- Connects a drone's landing leg to the skid under it.
- Datum: where the two axes cross, at right angles. The leg leans 22° off upright.
- Leg: tube 25 mm outside, whose diameter strays by 0.1. The crew must be able to turn the skid fore and aft on it and fix it by hand.
- Skid: tube 18 mm outside, 530 long, centred here and fixed for good.
- The skid's axis runs 14 mm above the ground, and the tee must not touch down.
- Hard landing with full payload: 228 N upward, half at each skid end, 262 mm fore and aft of the datum.
- Grass, sand and wet ground. 4,000 a year.

Two crossing sleeves with a clamp are awkward to mill from solid, so I cast the tee in aluminium, with a slide for each of its three openings, and machine only the bores, the clamp screw's hole and a flat under the skid.

The skid's sleeve is 56 mm long, so the tube leaves it 28 mm out, where a hard landing bends it with 114 x 234 = 27 N m. The sleeve is 23 mm outside. Left round, it would stand 2.5 mm off the ground while the skid is straight. That is too little for a hard landing: the skid is a carbon tube with a 1.5 mm wall, and at some 70 GPa its ends bend up by 114 x 234³ / (3 x 70,000 x 2,668) = 2.6 mm, while the rubber cups on them squash by about 1 mm more. A round sleeve would then touch down, about 1.1 mm short of clearing. So its underside is milled flat, 5.5 mm from the skid's axis, which opens the bore below. As the leg leans, the flat's lower edge lies 5.5 x cos 22° + 10.1 x sin 22° = 8.9 mm below the axis, and a hard landing leaves 14 - 8.9 - 3.6 = 1.5 mm under the tee. The tube, bare underneath, keeps 1.4 mm. The flat is square to the leg, so it serves whichever way round the tee is put on. The sleeve still wraps 255° of the tube, and a landing presses the tube into the side that stays whole. Even if the sleeve carried all 27 N m without the tube's help, its edges would see some 100 MPa, and die-cast aluminium yields at about 160. The sleeve's bore is 18.1, room for glue.

The leg's socket is bored 25.2 and 33 mm deep. A slit and a pair of lugs let it close on a tube that strays by 0.1. One lug is drilled clear and the other tapped M3 for a hand lever, so the crew can line up the skid and clamp it without a tool. The mouth is thickened where the lugs pull. About 4 mm of metal stays between the leg's end and the skid's bore, and landings press the leg against it.

The model, in CadQuery, draws only the tee:

```python
"""Skid tee, drawn along the leg from the datum: x runs down the leg, y along the skid."""

import math
import cadquery as cq

DIE_DRAFT = 1.5
LEAD_IN = 0.5
M3_CLEAR = 3.4
LEG_D = 25
SKID_D = 18
LEG_BORE = LEG_D + 0.2  # the wound tube strays 0.1, and the slit clamp takes up the rest
TEE_MOUTH, TEE_SEAT, TEE_HALF = -46, -13, 28
TEE_FLAT = 5.5  # the skid's sleeve is cut off here, to stay clear of the ground when the skid bends


def lean(height, angle=DIE_DRAFT):
    return height * math.tan(math.radians(angle))


def spin_x(points):
    """Revolves a profile of (x, radius) about x."""
    return cq.Workplane("XY").polyline(points).close().revolve(360, (0, 0), (1, 0))


def cored(x0, x1, d):
    """A tapered core along x for a bore that is machined to d; x1 is its mouth."""
    return spin_x([
        (x0, 0),
        (x0, d / 2 - 0.25 - lean(abs(x1 - x0))),
        (x1 - math.copysign(1, x1 - x0), d / 2 - 0.25),
        (x1, d / 2 + LEAD_IN),
        (x1, 0),
    ])


TEE_LUG = (TEE_MOUTH + 5, -5.5, 19)


def skid_core(side):
    return cored(0, TEE_HALF, SKID_D).rotate((0, 0, 0), (0, 0, 1), 90 * side)


machined = True

r, sleeve = LEG_D / 2 + 2, SKID_D / 2 + 2.5
tee = spin_x([
    (TEE_MOUTH, 0),
    (TEE_MOUTH, r + 0.8),
    (TEE_MOUTH + 10, r + 0.8),
    (TEE_MOUTH + 10.5, r),
    (TEE_SEAT, r),
    (0, sleeve - 1),
    (0, 0),
])
tee = tee.union(cq.Workplane("XZ").circle(sleeve).extrude(TEE_HALF, both=True))

# the clamp lug and its slit
half = -TEE_LUG[1] - 0.07 + lean(TEE_LUG[2] - 10)
lug = (
    cq.Workplane("XY", origin=(TEE_MOUTH + 5, 0, 10))
    .rect(10, 2 * half)
    .extrude(TEE_LUG[2] + 4 - 10, taper=DIE_DRAFT)
)
slit = (
    cq.Workplane("YX", origin=(TEE_MOUTH + 9, 0, TEE_LUG[2] + 4.5))
    .rect(2.4, 22)
    .extrude(TEE_LUG[2] + 4.5 - 9, taper=DIE_DRAFT)
)
tee = tee.union(lug).cut(slit)

tee = tee.cut(cored(TEE_SEAT - 0.4, TEE_MOUTH, LEG_BORE)).cut(skid_core(1)).cut(skid_core(-1))

if machined:
    tee = tee.cut(cq.Workplane("YZ", origin=(TEE_SEAT, 0, 0)).circle(LEG_BORE / 2).extrude(TEE_MOUTH))
    tee = tee.cut(cq.Workplane("XZ").circle(SKID_D / 2 + 0.05).extrude(TEE_HALF, both=True))
    # the milled flat
    tee = tee.cut(
        cq.Workplane("XY", origin=(TEE_FLAT, 0, 0))
        .box(sleeve + 1 - TEE_FLAT, 2 * TEE_HALF + 2, 2 * sleeve, centered=(False, True, True))
    )
    # the clamp screw: M3 thread through the lug, clearance up to the slit
    tee = tee.cut(cq.Workplane("XZ", origin=TEE_LUG).circle(3 / 2).extrude(-12))
    tee = tee.cut(cq.Workplane("XZ", origin=TEE_LUG).circle(M3_CLEAR / 2).extrude(TEE_LUG[1]))

result = tee
```
